- Purpose: fastens a cable elbow to the plastic end cap of an underwater battery housing.
- Datum: centre of the cap's flat outer face, which is 80 mm across.
- Cap: four M4 threads on a 25 mm radius, at 30°, 120°, 210° and 300°.
- Elbow: a 32 mm square foot whose corners point to 75°, 165°, 255° and 345°, the last one cut flat. Three M3 threads, 6 mm deep, open in its underside on a 15 mm radius, at the first three of these angles.
- The elbow's 15.9 mm stem passes down the centre and seals in the cap, so this joint needn't be watertight.
- Load: water at 0.5 MPa pushes the stem inward with 100 N, and the cable may be tugged.
- Salt water; 12 a year.

The elbow's foot covers its own threads, and the cap's threads lie outside that foot. A flat plate between them solves both: the elbow is screwed on from below first, then the plate goes on the cap from above.

I cut it by laser from 3 mm aluminium 6061-T6, tumble it and hard anodise it for salt water. It is a 74 mm disc, which stays inside the cap's edge and spreads the 100 N over the plastic.

The three M3 holes are countersunk on the underside, so their heads lie flush with the face that rests on the cap. The four M4 holes are plain, 4.5 mm, and fall opposite the flats of the elbow's foot, where there is room for the heads. The centre hole is 16.4 mm, so the stem is located by its bore in the cap and not by the plate.

The model, in FreeCAD:

```python
"""Elbow plate."""

import math
import FreeCAD as App
import Part
from FreeCAD import Vector

CLEAR = {3: 3.4, 4: 4.5, 5: 5.5}
SUNK_HEAD = 2.24  # ISO 10642 head, in thread diameters


def polar(radius, angle):
    return radius * math.cos(math.radians(angle)), radius * math.sin(math.radians(angle))


def circle_of(radius, angles):
    return [polar(radius, angle) for angle in angles]


PLATE_D, PLATE_T, PLATE_BORE, PLATE_SCREWS = 74, 3, 16.4, circle_of(25, (30, 120, 210, 300))
ELBOW_TURN = -15
ELBOW_SCREWS = circle_of(15, [angle + ELBOW_TURN for angle in (90, 180, 270)])


def drilled(shape, x, y, d, depth):
    return shape.cut(Part.makeCylinder(d / 2, depth, Vector(x, y, 0)))


def countersunk(shape, x, y, size, depth):
    head = SUNK_HEAD * size
    shape = drilled(shape, x, y, CLEAR[size], depth)
    return shape.cut(Part.makeCone(head / 2, 0, head / 2, Vector(x, y, 0)))


plate = Part.makeCylinder(PLATE_D / 2, PLATE_T)
plate = drilled(plate, 0, 0, PLATE_BORE, PLATE_T)
for x, y in PLATE_SCREWS:
    plate = drilled(plate, x, y, CLEAR[4], PLATE_T)
for x, y in ELBOW_SCREWS:
    plate = countersunk(plate, x, y, 3, PLATE_T)

result = plate
Part.show(result)
```
